Crews change a blimp's battery through an opening in the gondola's flat stern wall, 50 mm wide and 46 mm high with 4 mm corners, and this part closes it. Taking the opening's centre as datum, M3 threads for hand-turned screws lie 29.5 mm to each side, and cable bushes begin 28.5 mm above. Foam pads on its inner face, 16 mm to each side of the centre and 11 mm below it, keep the 390 g battery from sliding out, which means 4 N when the ship is held nose up. A 1 mm foam seal lies between it and the wall.

The wall is flat here, so a flat plate will do, cut by laser from ABS sheet. It has no hinge: two screws are quick enough, and a loose plate can carry the pads straight in against the battery.

At 68 x 54 mm it laps the opening by 9 mm at the sides, where the screws need room, and by 4 mm above and below for the seal. Its upper edge stays 1.5 mm below the cable bushes. The 5 mm corners leave nothing sharp to catch the thin hull nearby.

The battery's 4 N acts through the pads, 13.5 mm inside the screws: 2 N x 13.5 mm = 27 N mm. On a section 54 mm wide and 2 mm thick that is 0.75 MPa. The pads also push 11 mm below the screws, which presses the plate's upper edge onto the seal: 4 N x 11 mm = 44 N mm, or 1.1 MPa on the 61.2 mm of width that the two holes leave. Even added together, 1.8 MPa is far below the 40 MPa or so at which ABS yields, so 2 mm is ample. The screw holes are 3.4 mm.

CAD program (CadQuery, mm):

```python
"""Hatch."""

import cadquery as cq

HATCH_W = 67
HATCH_H = 54
HATCH_T = 2
HATCH_SCREW_Y = 29.5
CLEAR_3 = 3.4
SIDES = (-1, 1)
HATCH_SCREWS = [(side * HATCH_SCREW_Y, 0) for side in SIDES]


hatch = (
    cq.Workplane("XY")
    .rect(HATCH_W + 1, HATCH_H)
    .extrude(HATCH_T)
    .edges("|Z")
    .fillet(5)
    .faces(">Z")
    .workplane(origin=(0, 0, HATCH_T))
    .pushPoints(HATCH_SCREWS)
    .hole(CLEAR_3)
)

result = hatch
```
